The wheel that carries half of a van's sliding door needs a stub to run on, at 50,000 a year.

Distances are from a 12 mm spot face on the supporting arm.

- Behind the face: an M8 x 1 thread, 11.5 mm deep.
- In front: a 607 ball bearing, bore 7 mm, its inner ring 10.8 mm outside, from 7.5 to 13.5 mm. The tyre round it begins at 5.75 mm and has a 17.6 mm opening.
- The inner ring must be held on both sides. Nothing fixed may touch the shields or the outer ring.
- Load: 400 N across the axis at 10.5 mm, 600 N proof.
- It is tightened with 16 N m before the wheel goes on. The wheel is never taken off again.
- Road salt, -30 to +80 °C.

A stub held at one end bends most at its thread. 400 N at 10.5 mm is 4.2 N m; over the 7.35 mm neck behind the collar that is 108 MPa, and 162 MPa at proof load. Tightening pulls harder: 16 N m at a friction factor of 0.2 puts 10 kN into the 8 mm thread, which is 236 MPa over the neck. Simply added, that makes 344 MPa, and 398 MPa at proof load; the collar, pressed on its seat, takes part of the bending, so the true figure is lower. Cold-headed 23MnB4 with the 420 MPa yield point of a class 5.8 bolt carries this and still rivets.

The collar, 11.8 mm across and 7.5 mm long, seats on the spot face and sets the bearing's distance. Most of its length is a hexagon, 10 mm across flats, so a socket can tighten it from the wheel's side. Its end narrows to 10 mm and touches only the inner ring.

The journal is ground 0.005 mm over the 7 mm bore, so the ring cannot creep round. Its end is riveted to a head 9.5 mm across and 1.8 mm high, again smaller than the inner ring. This clamps the bearing without a nut or clip. The rolled thread's tail is 10 mm long. The axle is zinc plated, with the journal masked.

CAD program (FreeCAD, mm):

```python
"""Axle. z = 0 is the collar's end at the bearing, 7.5 mm in front of the spot face; z points away from the arm."""

import math

import FreeCAD as App
import Part
from FreeCAD import Vector

BEARING_BORE = 7
BEARING_W = 6
ROLLER_Y = -67
AXLE_HEAD_D, AXLE_HEAD_H = 9.5, 1.8
AXLE_D, AXLE_PITCH, AXLE_TAIL_L = 8, 1, 10  # M8 x 1 with a locking patch, tightened to 16 N m
AXLE_COLLAR_D, AXLE_AF, AXLE_HEX_L, JOURNAL_TIGHT = 11.8, 10, 5.5, 0.005  # collar with a hexagon for a 10 mm socket
SEAT_Y = -56.5
AXLE_NECK_D = AXLE_D - 0.65 * AXLE_PITCH
COLLAR_L = SEAT_Y - ROLLER_Y - BEARING_W / 2


def turned(corners):
    """A solid of revolution about z from corners (r, z)."""
    points = [Vector(0, r, z) for r, z in corners]
    profile = Part.Face(Part.makePolygon(points + points[:1]))
    return profile.revolve(Vector(0, 0, 0), Vector(0, 0, 1), 360)


def axle_profile():
    """From the threaded tail in the arm to the end of the bearing's journal."""
    r, neck, collar, journal = AXLE_D / 2, AXLE_NECK_D / 2, AXLE_COLLAR_D / 2, (BEARING_BORE + JOURNAL_TIGHT) / 2
    end, run_out = -COLLAR_L - AXLE_TAIL_L, -COLLAR_L - AXLE_PITCH
    return [(0, end), (r - 0.5, end), (r, end + 0.5), (r, run_out), (neck, run_out), (neck, -COLLAR_L), (collar, -COLLAR_L),
            (collar, -0.5), (AXLE_AF / 2, 0), (journal, 0), (journal, BEARING_W)]


def with_hexagon(corners):
    """An axle with the hexagon on its collar."""
    corner_r = AXLE_AF / 2 / math.cos(math.pi / 6)
    points = [Vector(corner_r * math.cos(i * math.pi / 3), corner_r * math.sin(i * math.pi / 3), 0) for i in range(6)]
    hexagon = Part.Face(Part.makePolygon(points + points[:1])).extrude(Vector(0, 0, -AXLE_HEX_L))
    around_hexagon = Part.makeCylinder(AXLE_COLLAR_D, AXLE_HEX_L, Vector(0, 0, -AXLE_HEX_L)).cut(hexagon)
    return turned(corners).cut(around_hexagon)


r, top = AXLE_HEAD_D / 2, BEARING_W + AXLE_HEAD_H

result = with_hexagon([*axle_profile(), (r, BEARING_W), (r, top - 0.8), (r - 0.8, top), (0, top)])
Part.show(result)
```
